- Two identical halves, face to face, form the closed magnetic path of a 40 kHz mains transformer. They must interchange with size ETD49.
- Datum: the meeting plane and the coil axis.
- Coil former: bore 17 mm at the meeting plane; flange 35.6 mm across, ending 17.6 mm from the plane. The half must not touch that end.
- Frame round the back: 50.2 mm wide, clear from 8.3 mm below the axis to 8.7 mm above, open at the far end.
- Coil: 30.8 mm wide between the outer legs.
- Drive: symmetrical 160 V square wave on 55 turns. Keep peak flux under 0.12 T everywhere, with no air gap.
- Works at up to 100 °C.
- 100,000 halves a year.

MnZn ferrite keeps losses low at 40 kHz. At this volume it is pressed along the legs and sintered, so nothing may undercut that direction.

The round centre leg is 16.3 mm across, 0.35 mm clear of the bore a side. Its 209 mm² gives 160 / (4 × 40,000 × 55 × 0.000209) = 0.087 T. The two outer legs total 199 mm² and see 0.091 T. The 6.6 mm back carries half the flux each way through 108 mm², so it is no bottleneck.

The legs are 18.1 mm long, which leaves 0.5 mm beyond the flange. Their hollow is 37 mm round, 0.7 mm clear of the flange on each side, and runs out in flats 36.2 mm apart. The body is 48.7 mm wide and 16.3 mm thick, so it slides into the frame with play.

All three leg faces are ground in one plane, because any gap there would cut the inductance. Outer corners have a 0.5 mm radius and the ground edges a 0.1 mm chamfer.

CAD program (build123d, mm):

```python
"""Core half. The ground leg faces lie on z = 0, and the back is uppermost; before grinding, the legs are longer by the stock."""

from build123d import *

CORE_W, CORE_L, CORE_T = 48.7, 24.7, 16.3
LEG_D, LEG_L = 16.3, 18.1
WINDOW_D, WINDOW_FLATS = 37, 36.2  # the hollow of each outer leg runs out in two flats
CORE_R, CORE_CHAMFER = 0.5, 0.1
stock = 0

with BuildPart() as core:
    with BuildSketch(Plane.XY.offset(-stock)):
        Rectangle(CORE_W, CORE_T)
        Circle(WINDOW_D / 2, mode=Mode.SUBTRACT)
        Rectangle(WINDOW_FLATS, CORE_T, mode=Mode.SUBTRACT)
        fillet(vertices().group_by(Axis.Y)[0] + vertices().group_by(Axis.Y)[-1], CORE_R)
        Circle(LEG_D / 2)
    extrude(amount=LEG_L + stock)
    with BuildSketch(Plane.XY.offset(LEG_L)):
        RectangleRounded(CORE_W, CORE_T, CORE_R)
    extrude(amount=CORE_L - LEG_L)
    chamfer(core.edges().group_by(Axis.Z)[0], CORE_CHAMFER + stock)

result = core.part
```
